Small electronic modules are soldered by a robot six at a time, and each sits in a holder of its own on a fixture plate. Design that holder.

- Module: 29.8 × 21.8 mm, corners rounded to 3.5 mm, flat underneath. It is placed and lifted out by hand, gripped at its two short ends.
- Its underside must stand 16 to 20 mm above the plate, so that fingers reach it.
- Plate: a recess of 42.3 × 34.3 mm, 2 mm deep, corners 3.3 mm, with an M4 thread at its centre through the 10 mm left below.
- The iron presses down with up to 6 N, at up to 500 °C for a few seconds a joint.
- Stray solder must not stick, and the holder must draw little heat from the joint.
- 3,600 a year; other modules will follow in small batches.

Heat and solder choose the material. Aluminium would draw heat from the joint, and most cheap plastics would melt under a stray tip. Phenolic laminate insulates, chars rather than melts, and isn't wetted by solder. It is milled, so a new module needs only a new program.

The block is 42 × 34 × 24 mm and drops into the recess with 0.3 mm of play. Its pocket is 30 × 22 mm and 4 mm deep, with walls 6 mm thick. The floor lies 18 mm above the plate. The pocket's corners have a 3.3 mm radius, which clears the module's 3.5 mm.

A notch 14 mm wide at each short end goes 3 mm below the floor and 5 mm under the module, so a fingertip can lift it. One M4 screw holds the block. Its head sits in an 8 mm counterbore, 4 mm below the floor, so the module lies flat.

The part in build123d (millimetres):

```python
"""Nest."""

import math
from build123d import *

DOWN = (0, 0, -1)
SIDES = (-1, 1)
CLEARANCE = {3: 3.4, 4: 4.5, 5: 5.5, 6: 6.6, 8: 9, 10: 11}
COUNTERBORE = {3: 6, 4: 8, 5: 9.5, 6: 11}
NEST = (42, 34, 24)
NEST_POCKET = (30, 22, 4)
NEST_NOTCH = (10, 14, 7)  # for a finger at either end: from the middle, wide, deep
ON_BASE = (Align.CENTER, Align.CENTER, Align.MIN)


def holes(points, way, d, depth, point=False, mouth=0):
    """Holes from points along way; point: they end in the drill's cone; mouth: diameter of a 90 degree countersink."""
    with Locations(*[Plane(p, z_dir=way) for p in points]):
        Cylinder(d / 2, depth, align=ON_BASE, mode=Mode.SUBTRACT)
        if mouth:
            Cone(mouth / 2, d / 2, (mouth - d) / 2, align=ON_BASE, mode=Mode.SUBTRACT)
        if point:
            with Locations((0, 0, depth)):
                Cone(d / 2, 0, d / 2 / math.tan(math.radians(70)), align=ON_BASE, mode=Mode.SUBTRACT)


def counterbored(points, way, m, depth, sunk):
    holes(points, way, CLEARANCE[m], depth)
    holes(points, way, COUNTERBORE[m], sunk)


with BuildPart() as nest:
    with BuildSketch():
        RectangleRounded(*NEST[:2], 3.3)
    extrude(amount=NEST[2])
    with BuildSketch(Plane.XY.offset(NEST[2])):
        RectangleRounded(*NEST_POCKET[:2], 3.3)  # takes the work
    extrude(amount=-NEST_POCKET[2], mode=Mode.SUBTRACT)
    with BuildSketch(Plane.XY.offset(NEST[2])):
        with Locations(*[(s * (NEST_NOTCH[0] + NEST[0] / 2), 0) for s in SIDES]):
            RectangleRounded(NEST[0], NEST_NOTCH[1], 3.3)
    extrude(amount=-NEST_NOTCH[2], mode=Mode.SUBTRACT)
    counterbored([(0, 0, NEST[2])], DOWN, 4, NEST[2], NEST[2] - 12)

result = nest.part
```
